Please design the bed of a ball-screw slide that bolts to a table. Measure from the motor-end face, the centreline and the underside. The bed is 377 long, set by the screw.

- A 12 mm wide guide rail sits 20 up, from 52 to the far end. It needs thirteen M3 screws, the first at 64.5, then every 25, entering 4.5 mm, and a straight side reference.
- A plate closes each end: two M5 screws at ±10, 10 up; two 3 mm dowels at ±17, 17 up.
- The screw's bearing plate stands on top at 42: dowels at ±17, and an M5 screw from below on the centreline. Two M4 screws hold its foot at ±10, 30 from the motor end.
- Switches, connectors and table screws use M4 slot nuts, at positions that vary.

The far end's plate is 42 wide; stay inside it. Loads: 140 N down, 12 N m tipping, 530 N along the screw. Dry indoor use. We need 600 a year, and other lengths will share the section, so one small tool is affordable.

The same section serves several lengths and needs slots all along, so I extrude it in 6063-T6 and machine only what must be accurate.

The section is 40 × 20 mm with six T-slots: two on top, two below and one in each side. The mouths are 4.5 mm wide for M4 nuts. A central void saves metal but leaves a 6 mm web under the rail, enough for the 4.5 mm that its M3 screws enter. Two extruded ports at ±10 are tapped M5 for the end plates, 15 mm deep.

Beside the rail runs a shoulder 1.5 mm wide and 1 mm high. It is milled, because an extruded edge isn't straight enough to guide a rail. The dowel holes, in both ends and on top at 42 mm, are reamed and held to that shoulder, so plates and rail share one reference. The bearing plate's screw passes up through a 9.5 mm counterbore, and its head bears on the web from inside the void.

CAD program (CadQuery, mm):

```python
"""Base profile."""

import math
import cadquery as cq

STROKE = {"Y": 250, "X": 400, "Z": 150}
DEAD_LENGTH = 127
LENGTH = {axis: stroke + DEAD_LENGTH for axis, stroke in STROKE.items()}
CORE = {3: 2.5, 4: 3.3, 5: 4.2, 10: 9}
CLEAR = {3: 3.4, 4: 4.5, 5: 5.5}
COUNTERBORE = {4: (8, 4.5), 5: (9.5, 5.2)}
DRILL_POINT = 140
DOWEL_D, DOWEL_L, DOWEL_X = 3, 8, 17
REAM_DRILL, REAM_PAST = 2.8, 0.5
PROFILE_W, PROFILE_H, PROFILE_R = 40, 20, 1
SLOT_X = 10
SLOT_MOUTH, SLOT_LIP = 4.5, 1.6
SLOT_W, SLOT_DEPTH, SLOT_R = 7.6, 4.8, 0.4
VOID_W, VOID_Z, VOID_R = 10, (3, 14), 2
PORT_THREAD = 15
SHOULDER_W, SHOULDER_H = 1.5, 1  # the rail's reference edge, which is milled on a rib
RAIL_W = 12
RAIL_PITCH = 25
RAIL_START = 52
BEARING_PLATE_Y, BEARING_PLATE_T = 47, 10
HEEL_Y = BEARING_PLATE_Y - BEARING_PLATE_T / 2
PORTS = [(-SLOT_X, PROFILE_H / 2), (SLOT_X, PROFILE_H / 2)]
END_DOWELS = [(x, PROFILE_H - PROFILE_W / 2 + DOWEL_X) for x in (-DOWEL_X, DOWEL_X)]
HEEL_DOWELS = [(x, HEEL_Y) for x in (-DOWEL_X, DOWEL_X)]


def rail_holes(length):
    return [RAIL_START + RAIL_PITCH * (k + 0.5) for k in range(round((length - RAIL_START) / RAIL_PITCH))]


def bar(width, z_low, z_high, radius, length):
    """A rounded bar along y, centred on x."""
    return (
        cq.Workplane("XZ", origin=(0, 0, (z_low + z_high) / 2))
        .rect(width, z_high - z_low)
        .extrude(-length)
        .edges("|Y")
        .fillet(radius)
    )


def dowel_seat():
    """The cutter for a dowel's seat, with its mouth at the origin and its point down."""
    depth = DOWEL_L / 2 + REAM_PAST
    point = REAM_DRILL / 2 / math.tan(math.radians(DRILL_POINT / 2))
    return (
        cq.Workplane("XZ")
        .polyline([
            (0, 0),
            (DOWEL_D / 2, 0),
            (DOWEL_D / 2, -DOWEL_L / 2),
            (REAM_DRILL / 2, -DOWEL_L / 2),
            (REAM_DRILL / 2, -depth),
            (0, -depth - point),
        ])
        .close()
        .revolve(360, (0, 0, 0), (0, 1, 0))
    )


length = LENGTH["Y"]

# Extrusion
profile = bar(PROFILE_W, 0, PROFILE_H, PROFILE_R, length)
slot = bar(SLOT_W, SLOT_LIP, SLOT_DEPTH, SLOT_R, length).union(
    cq.Workplane("XZ", origin=(0, 0, SLOT_DEPTH / 2)).rect(SLOT_MOUTH, SLOT_DEPTH).extrude(-length)
)
mouths = [(x, z, a) for x in (-SLOT_X, SLOT_X) for z, a in ((0, 0), (PROFILE_H, 180))]
mouths += [(side * PROFILE_W / 2, PROFILE_H / 2, side * 90) for side in (-1, 1)]
for x, z, angle in mouths:
    profile = profile.cut(slot.rotate((0, 0, 0), (0, -1, 0), angle).translate((x, 0, z)))
profile = profile.cut(bar(VOID_W, *VOID_Z, VOID_R, length))
profile = profile.cut(cq.Workplane("XZ").pushPoints(PORTS).circle(CORE[5] / 2).extrude(-length))

# Threaded ports at both ends
port_threads = cq.Workplane("XZ").pushPoints(PORTS).circle(5 / 2).extrude(-PORT_THREAD)
profile = profile.cut(port_threads).cut(port_threads.translate((0, length - PORT_THREAD, 0)))

# Rail holes and shoulder
profile = profile.cut(
    cq.Workplane("XY", origin=(0, 0, PROFILE_H))
    .pushPoints([(0, y) for y in rail_holes(length)])
    .circle(3 / 2)
    .extrude(-(PROFILE_H - VOID_Z[1] + 1))
)
profile = profile.union(
    cq.Workplane("XY", origin=(RAIL_W / 2, RAIL_START, PROFILE_H))
    .box(SHOULDER_W, length - RAIL_START, SHOULDER_H, centered=False)
)

# Dowel seats
seat = dowel_seat()
for y, angle in ((0, 90), (length, -90)):
    for x, z in END_DOWELS:
        profile = profile.cut(seat.rotate((0, 0, 0), (1, 0, 0), angle).translate((x, y, z)))
for x, y in HEEL_DOWELS:
    profile = profile.cut(seat.translate((x, y, PROFILE_H)))

# Heel screw, from below
heel = cq.Workplane("XY", origin=(0, HEEL_Y, 0))
profile = profile.cut(heel.circle(CLEAR[5] / 2).extrude(PROFILE_H))
profile = profile.cut(heel.circle(COUNTERBORE[5][0] / 2).extrude(VOID_Z[1]))

result = profile
```
